This arm links the shoulder of a robot that lifts 70 kg to its elbow, from one side. Origin: shoulder axis, robot's middle plane; x forward, y left, z to the elbow axis at 1,165.

- Shoulder reducer: output 240 across, face at y −105, 18 M16 threads on a 200 circle, at ±8°, ±24° and ±40° from 90°, 210° and 330° (counted from x toward z); fixed case 282 across, to y −95; turret from y −50, its head 180 in radius. Peak 11,480 N m.
- Elbow reducer: output 204 across, face at y −112, 15 M8 on 178, at 0°, ±20° and ±30° from 30°, 150° and 270°, and 6 M14 on 144, at ±11° from the same; case 232 across, to y −100, its flange and screw heads 280 across, to y −70. Peak 3,920 N m.
- Both outputs have face O-rings; their rooms hold grease.
- The elbow housing sweeps a 147 radius to the left of y −42.
- Stop buffers, M8 studs, seats at (x, y, z): ±60, −23, 211; 17, −20, 997; −27, −20, 988, facing 58° up and back.
- Harness plates at y −166, M6 at (x, z): −30, 245; 48, 245; ±47, 885; −12, 1,004.

600 yearly; dust, splashes.

The arm is bent and twisted by two large drives and must enclose both reducers, so I make it a closed box: a cored sand casting in ductile iron, stress-relieved and painted.

The hub is 350 across and the head 264, each wide enough to surround its reducer case. Between them the waist narrows to 200 wide and about 86 deep, with walls of 10 to 11 mm. Three round openings in the inner face support the core and let the sand out.

The screws enter from the outside and bear on iron. At the shoulder they hold 18 × 100 kN × 0.15 × 0.1 m = 27,000 N m by friction, over twice the peak. Shallow pilots centre both outputs, and both joint faces are milled in one set-up to keep the axes parallel.

Two cast lugs carry the buffers, with cross ribs inside the box behind them. The hub's rim stops at y −54, 4 mm from the turret. Each grease room has a port in the outer face.

The arm weighs about 95 kg and has no lifting holes: two M6 eyebolts at the head, pulled sideways, would carry some 40 kg each, together 15 kg too little. The casting is lifted hub down, in a sling choked round its waist, where the wider head keeps the sling from slipping off.

The model, in build123d:

```python
"""Lower arm."""

import math
from collections import namedtuple
from functools import cache
from build123d import *

ARM = 1165                  # J2 to J3
RANGES = {"J1": (-180, 180), "J2": (-90, 135), "J3": (-80, 120), "J4": (-360, 360), "J5": (-125, 125), "J6": (-360, 360)}
STOCK = 3                   # on the machined faces of castings
LEAD = 0.5                  # lead-in chamfer
RAMP = 20                   # degrees, on the lead-ins of seals, and of bearings that go in blind
PITCH = {3: 0.5, 4: 0.7, 5: 0.8, 6: 1, 8: 1.25, 10: 1.5, 12: 1.75, 14: 2, 16: 2, 20: 2.5}
CLEAR = {3: 3.4, 4: 4.5, 5: 5.5, 6: 6.6, 8: 9, 10: 11, 12: 13.5, 14: 15.5, 16: 17.5, 20: 22}
CUT = Mode.SUBTRACT


def polar(radius, angle, at=(0, 0)):
    return (at[0] + radius * math.cos(math.radians(angle)), at[1] + radius * math.sin(math.radians(angle)))


def ring(circle, angles, at=(0, 0)):
    return [polar(circle / 2, a, at) for a in angles]


def plane(side, level, at=(0, 0)):
    """The face that looks toward side, at that coordinate. at: (y, z), (x, z) or (x, y)."""
    k = "XYZ".index(side[1])
    origin, normal = [*at[:k], level, *at[k:]], [0, 0, 0]
    normal[k] = int(side[0] + "1")
    return Plane(tuple(origin), x_dir=(0, 1, 0) if k == 0 else (1, 0, 0), z_dir=tuple(normal))


def outline(corners, on=Plane.XY):
    """A face through corners (u, v) or (u, v, radius)."""
    if sum(a[0] * b[1] - a[1] * b[0] for a, b in zip(corners, [*corners[1:], corners[0]])) < 0:
        corners = corners[::-1]
    face = Face(Wire.make_polygon([c[:2] for c in corners]))
    for u, v, radius in (c for c in corners if len(c) == 3 and c[2]):
        face = face.fillet_2d(radius, [face.vertices().sort_by_distance((u, v, 0))[0]])
    return on * face


def rect(u0, u1, v0, v1, radius=0):
    return [(u0, v0, radius), (u1, v0, radius), (u1, v1, radius), (u0, v1, radius)]


def section(axis, level, corners):
    return outline(corners, plane({"X": "+X", "Y": "-Y", "Z": "+Z"}[axis], level))


def prism(axis, start, end, corners):
    return Solid.extrude(section(axis, start, corners), plane("+" + axis, 0).z_dir * (end - start))


def rod(axis, start, end, d, at=(0, 0)):
    return Solid.make_cylinder(d / 2, abs(end - start), plane("+" + axis, min(start, end), at))


def spun(axis, corners, at=(0, 0)):
    """A body of revolution through corners (radius, level) or (radius, level, fillet)."""
    return plane("+" + axis, 0, at) * Solid.revolve(outline(corners, Plane.XZ), 360, Axis.Z)


def flare(length):
    return length * math.tan(math.radians(RAMP))


def groove(inner, outer, start, end):
    return spun("Z", rect(inner / 2, outer / 2, start, end))


Seat = namedtuple("Seat", "name side level d depth cored at fit over ramp", defaults=(0, 0, (0, 0), False, STOCK, 0))
Flat = namedtuple("Flat", "name side level u0 u1 v0 v1 over corner", defaults=(STOCK, 9))
Gland = namedtuple("Gland", "name side level d width depth at")
Holes = namedtuple("Holes", "name side level spots d depth thread pitch sunk ream over", defaults=(0, 0, None, False, 0))


def tapped(name, side, level, spots, size, thread, depth=None, pitch=None, sunk=None):
    pitch = pitch or PITCH[size]
    return Holes(name, side, level, spots, size, depth or thread + 2 * pitch, thread, pitch, sunk)


def drilled(name, side, level, spots, size, depth, sunk=None, over=0):
    """Clearance holes. sunk: a counterbore (diameter, depth)."""
    return Holes(name, side, level, spots, CLEAR[size], depth, sunk=sunk, over=over)


def grease_port(side, level, spots, depth, sunk=None):
    return tapped("grease port", side, level, spots, 10, 10 + (sunk[1] if sunk else 0), depth, 1, sunk)


def gauge_hole(side, level, at):
    """Each joint has a pair, side by side at home: a two-pin gauge finds the calibrated zero again"""
    return Holes("mastering hole", side, level, [at], 6, 9, ream=True, over=1)


def cutters(feature):
    """The room that a machined feature takes away."""
    f = feature
    if isinstance(f, Flat):
        return [prism(f.side[1], f.level, f.level + int(f.side[0] + "1") * (f.over + 1), rect(f.u0, f.u1, f.v0, f.v1, f.corner))]
    if isinstance(f, Gland):
        return [plane(f.side, f.level, f.at) * groove(f.d - f.width, f.d + f.width, -f.depth, 1)]
    if isinstance(f, Seat):
        r, top = f.d / 2, f.over + 1
        lead, rim = (f.ramp, r + flare(f.ramp)) if f.ramp else (LEAD, r + LEAD)
        mouth = [(r, -lead), (rim, 0), (rim, 0.2), (0, 0.2)] if f.fit else [(r, top), (0, top)]
        return [plane(f.side, f.level, f.at) * spun("Z", [(0, -f.depth), (r, -f.depth), *mouth])]
    r, top = (f.d - f.pitch) / 2, f.over + 0.5
    corners = [(0, -f.depth - 0.6 * r), (r, -f.depth)]
    if f.thread:
        corners += [(r, -f.thread), (f.d / 2, -f.thread)]
    if f.sunk:
        corners += [(f.d / 2, -f.sunk[1]), (f.sunk[0] / 2, -f.sunk[1])]
    hole = spun("Z", [*corners, (corners[-1][0], top), (0, top)])
    return [plane(f.side, f.level, at) * hole for at in f.spots]


def machined(blank, features, slanted=()):
    """slanted: pairs of a frame and the features that stand in it."""
    with BuildPart() as piece:
        add(blank)
        for feature in features:
            add(cutters(feature), mode=CUT)
        for frame, group in slanted:
            add([frame * room for feature in group for room in cutters(feature)], mode=CUT)
    return piece.part


SHOULDER_SPOTS = ring(200, [g + a for g in (90, 210, 330) for a in (-40, -24, -8, 8, 24, 40)])
ELBOW_GROUPS = (30, 150, 270)
ELBOW_SMALL = [g + a for g in ELBOW_GROUPS for a in (-30, -20, 0, 20, 30)]
ELBOW_LARGE = [g + a for g in ELBOW_GROUPS for a in (-11, 11)]
ELBOW_CIRCLES = (178, 144)
SHOULDER_SEAT = -10
ELBOW = (0, ARM)
HUB_R, HEAD_R = 175, 132
ARM_OUT, HUB_FACE, HEAD_FACE, ARM_PARTING = -158, -54, -80, -105
ARM_WAIST = [(227, 127), (380, 107), (530, 101), (700, 100), (860, 103), (1010, 114)]  # along, half width
ARM_FLANK = [(-125, 0.6, 0.6), (-133, 7, 2), (-141, 14.5, 5), (-149, 23, 10.5), (-155, 31, 18), (ARM_OUT, 39, 28)]  # y, set back at the ends, at the waist
ARM_ROOM = [(120, 130), (227, 113), (380, 96), (530, 90), (700, 89), (860, 92), (1060, 104)]
ARM_WINDOW, ARM_WINDOWS = [(0, -100), (37, -100), (34, -25), (0, -25)], (380, 600, 820)  # core holes in the inner face
ARM_WALL, ARM_CORNERS = 10, (22, 22, 12, 12)  # the core's corners follow those of the skin, so that the wall stays even
HUB_SEAT, HEAD_SEAT = SHOULDER_SEAT - 95, -112
GUARD_FACE = ARM_OUT - 8
UPPER_GUARD_AT, LOWER_GUARD_AT = 868, 135
UPPER_GUARD_SPOTS = [(x, UPPER_GUARD_AT + z) for x, z in ((-47, 17), (47, 17), (-12, 136))]
LOWER_GUARD_SPOTS = [(x, LOWER_GUARD_AT + z) for x, z in ((-30, 110), (48, 110))]
Buffer = namedtuple("Buffer", "d high at seats")
BUFFERS = {"Shoulder buffer": Buffer(50, 25, (-23, 211), (60, -60)), "Elbow buffer": Buffer(40, 12, (-20, ARM - 168), (17,))}
ELBOW_R, ELBOW_STEP, STOP_ROOT = 143, 4, 144  # the housing's ring, the step on it, and the angle at which its back leaves the ring
AT_STOP = Pos(0, 0, ARM) * Rot(0, -RANGES["J3"][1] - 2, 0)
BACK_BUFFER = Buffer(40, 20, (-20, 116.5), (polar(ELBOW_R, STOP_ROOT)[0] - 20,))
BACK_SEAT, = BACK_BUFFER.seats
BACK_CUTS = [Flat("buffer face", "+Y", -41, BACK_SEAT, BACK_SEAT + 12, 58, 180, 41, 5), tapped("buffer", "+X", BACK_SEAT, [BACK_BUFFER.at], 8, 12)]
LUG_NEAR = ARM - ELBOW_R - ELBOW_STEP - 5  # the elbow's lug passes 5 over the step
LUGS = [([(-90, 184), (2, 186, 12), (2, 236, 12), (-90, 286)], -60, 60),
        ([(-90, LUG_NEAR + 1), (0, LUG_NEAR - 1, 8), (0, ARM - 192, 12), (-90, ARM - 242)], -49, 17)]
HUB_HOLES = drilled("J2 output screws", "-Y", ARM_OUT, SHOULDER_SPOTS, 16, 54, (26, 17))
HEAD_HOLES = [drilled("J3 output screws", "-Y", ARM_OUT, ring(ELBOW_CIRCLES[0], ELBOW_SMALL, ELBOW), 8, 47, (14, 9)),
              drilled("J3 output screws", "-Y", ARM_OUT, ring(ELBOW_CIRCLES[1], ELBOW_LARGE, ELBOW), 14, 47, (24, 15))]
ARM_PORTS = grease_port("-Y", ARM_OUT, [polar(72, 90, ELBOW), polar(60, 270)], 30, (26, 7))
BUFFER_HOLES = [tapped("buffer", "+X" if x > 0 else "-X", x, [b.at], 8, 12) for b in BUFFERS.values() for x in b.seats]
ARM_CUTS = [
    Seat("hub rim", "+Y", HUB_FACE, 346, cored=290, over=6),
    Seat("J2 pilot face", "+Y", HUB_SEAT + 6, 270, cored=232),
    Seat("J2 output seat", "+Y", HUB_SEAT + 6, 240, 6, 150, fit=True),
    Seat("head rim", "+Y", HEAD_FACE, 252, cored=236, at=ELBOW, over=6),
    Seat("J3 pilot face", "+Y", HEAD_SEAT + 6, 226, cored=196, at=ELBOW),
    Seat("J3 output seat", "+Y", HEAD_SEAT + 6, 204, 6, 94, ELBOW, True),
    Flat("upper guard bosses", "-Y", GUARD_FACE, -65, 65, UPPER_GUARD_AT, UPPER_GUARD_AT + 158),
    Flat("lower guard bosses", "-Y", GUARD_FACE, -48, 66, LOWER_GUARD_AT + 92, LOWER_GUARD_AT + 128),
    *[Flat("buffer face", "+Y", b.at[0] - b.d / 2 - 1, *sorted((x, x + math.copysign(12, x))), b.at[1] - 65, b.at[1] + 65, b.d + 1, 5) for b in BUFFERS.values() for x in b.seats],
    Flat("gate pad", "-Y", ARM_PARTING + 2, -36, 36, -HUB_R - 18, 1.5 - HUB_R, 26),
    HUB_HOLES, *HEAD_HOLES, ARM_PORTS, *BUFFER_HOLES,
    gauge_hole("+X", HUB_R, (ARM_PARTING, 0)), gauge_hole("-X", -HEAD_R, (ARM_PARTING - 12, ARM)),
    tapped("guard screws", "-Y", GUARD_FACE, UPPER_GUARD_SPOTS + LOWER_GUARD_SPOTS, 6, 11),
]


def arm_inner_face(z):
    return HUB_FACE - 4 + (HEAD_FACE - HUB_FACE + 2) * z / ARM


def arm_outline(on, ends, waist):
    """Hub, waist and head in one line, set back from the widest by ends and waist."""
    low, high = polar(HUB_R - ends, 14), polar(HEAD_R - ends, -8, ELBOW)
    middle = [(w - waist - (ends - waist) * 0.3 * (k in (0, len(ARM_WAIST) - 1)), z) for k, (z, w) in enumerate(ARM_WAIST)]
    with BuildSketch() as sketch:
        with BuildLine():
            side = Spline(low, *middle, high, tangents=(polar(1, 104), polar(1, 82)))
            mirror(side, Plane.YZ)
            ThreePointArc(high, (0, ARM + HEAD_R - ends), (-high[0], high[1]))
            ThreePointArc(low, (0, ends - HUB_R), (-low[0], low[1]))
        make_face()
    return on * sketch.face()


@cache
def arm_skin():
    inner = Plane((0, arm_inner_face(0), 0), x_dir=(1, 0, 0), z_dir=(0, -ARM, arm_inner_face(ARM) - arm_inner_face(0)))
    edge = [arm_outline(inner.offset(y), ends, waist) for y, ends, waist in ((0, 5, 14), (2, 3, 8), (7, 1.5, 3), (15, 0.8, 0.8))]
    flank = [arm_outline(plane("-Y", y), ends, waist) for y, ends, waist in ARM_FLANK]
    with BuildPart() as skin:
        loft(edge)
        loft([edge[-1], arm_outline(plane("-Y", ARM_PARTING), 0, 0), flank[0]], ruled=True)
        loft(flank)
        add(spun("Y", [(0, -70), (168, -70), (167, HUB_FACE + STOCK), (0, HUB_FACE + STOCK)]))
        add(spun("Y", [(0, -95), (126, -95), (125, HEAD_FACE + STOCK), (0, HEAD_FACE + STOCK)], ELBOW))
        add([spun("Y", [(0, ARM_OUT + 2), (13, ARM_OUT + 2), (10, GUARD_FACE - STOCK), (0, GUARD_FACE - STOCK)], at) for at in UPPER_GUARD_SPOTS + LOWER_GUARD_SPOTS])
        shoulder_lug, elbow_lug = (prism("X", -100, 100, side) & prism("Z", 0, ARM, [(x0 - 4, -90), (x1 + 4, -90), (x1 + 2, 5), (x0 - 2, 5)]) for side, x0, x1 in LUGS)
        add([shoulder_lug, elbow_lug - AT_STOP * prism("Z", 0, 250, [(BACK_SEAT + 4, -91), (0, -91), (0, 5), (BACK_SEAT + 2, 5)])])
        add(prism("Z", 180, 290, [(-34, HUB_FACE + 4, 14), (34, HUB_FACE + 4, 14), (38, 10), (-38, 10)]), mode=CUT)
    return skin.part


@cache
def arm_pockets():
    """The rooms of the two reducers"""
    hub = [(0, HUB_FACE + STOCK), (148, HUB_FACE + STOCK), (145, HUB_SEAT + 5, 3), (135, HUB_SEAT + 5), (131, HUB_SEAT + 9), (117.5, HUB_SEAT + 9), (117, HUB_SEAT + STOCK), (78, HUB_SEAT + STOCK), (74, -134, 10), (0, -134)]
    head = [(0, HEAD_FACE + STOCK), (120, HEAD_FACE + STOCK), (119, HEAD_SEAT + 5, 2), (113, HEAD_SEAT + 5), (110, HEAD_SEAT + 9), (99.5, HEAD_SEAT + 9), (99, HEAD_SEAT + STOCK), (50, HEAD_SEAT + STOCK), (48, -138, 10), (0, -138)]
    with BuildPart() as pockets:
        add([spun("Y", hub), spun("Y", head, ELBOW)])
        add(prism("Y", -136, HEAD_SEAT - 9, rect(-11, 11, ARM + 30, ARM + 84, 9)))  # grease way, under the O-ring's face
    return pockets.part


@cache
def arm_room():
    with BuildPart() as room:
        loft([section("Z", z, [(x, y, r) for (x, y, _), r in zip(rect(-w, w, ARM_OUT + ARM_WALL, arm_inner_face(z) - ARM_WALL), ARM_CORNERS)]) for z, w in ARM_ROOM])
        add([rod("Y", ARM_OUT, 0, 2 * HUB_R - 30), rod("Y", ARM_OUT, 0, 2 * HEAD_R, ELBOW)], mode=CUT)
        add([prism("X", -HUB_R, HUB_R, rect(-112, 0, b.at[1] - 7, b.at[1] + 7, 5)) for b in BUFFERS.values()], mode=CUT)  # cross ribs behind the stop lugs
        add([spun("Y", ARM_WINDOW, (0, z)) for z in ARM_WINDOWS])
    return room.part


@cache
def make_lower_arm():
    return machined(arm_skin() - arm_pockets() - arm_room(), ARM_CUTS, [(AT_STOP, BACK_CUTS)])


result = make_lower_arm()
```
